Six fittings stand in a wet recess on the back of a robotic fish, each sealed by an O-ring of 1.5 mm cord under its flange, and this piece sets how far those flanges come down. The recess's plastic floor is 112 × 26 mm; from its middle, along the centre line, stand a 12 mm valve 29 mm ahead, 16 mm fittings 4 mm ahead and 19 mm aft, and 6 mm lamps 36.5 and 49 mm aft, with a 5 mm vent 49 mm ahead and 4 mm to starboard. The flanges are 18, 23, 22, 12, 12 and 11 mm across in that order; students may overtighten the nuts, and the yearly need is 500.

A flange tightened straight onto rubber crushes it by as much as the student likes. A hard plate round each ring stops the flange, and its hole becomes the ring's gland.

Thickness does the real work: 1.2 mm against a 1.5 mm cord is 20% squeeze, whatever the torque. Each hole is 1.9 mm larger in radius than its barrel, so the cord's 1.77 mm² fills 78% of the gland and has room to spread. Every flange still overlaps the metal by at least 1.1 mm all round.

The plate is 111 × 25 mm, 0.5 mm clear of the recess's walls. The narrowest strip between two holes is 2.7 mm. Laser-cut aluminium 5052 gives all six glands in one cut, and black anodising protects it from standing water.

The model, in build123d:

```python
"""Deck plate."""

from build123d import *

WELL_X, WELL_L, WELL_W, WELL_CORNER = 249, 112, 26, 2
VENT_AT = (200, 4)
VENT_M = 5
VALVE_X, BEACON_X, SWITCH_X, LAMP_X = 220, 245, 268, (285.5, 298)
VALVE_D, BEACON_D, SWITCH_D, LAMP_D = 12, 16, 16, 6
DECK_BARRELS = [(VALVE_X, VALVE_D), (BEACON_X, BEACON_D), (SWITCH_X, SWITCH_D), *[(x, LAMP_D) for x in LAMP_X]]
GLAND_W = 1.9
GLAND_T = 1.2
GLAND_EDGE = 0.5

with BuildPart() as plate:
    with BuildSketch():
        RectangleRounded(WELL_L - 2 * GLAND_EDGE, WELL_W - 2 * GLAND_EDGE, WELL_CORNER)
        for x, d in DECK_BARRELS:
            with Locations((x - WELL_X, 0)):
                Circle(d / 2 + GLAND_W, mode=Mode.SUBTRACT)
        with Locations((VENT_AT[0] - WELL_X, VENT_AT[1])):
            Circle(VENT_M / 2 + GLAND_W, mode=Mode.SUBTRACT)
    extrude(amount=GLAND_T)

result = plate.part
```
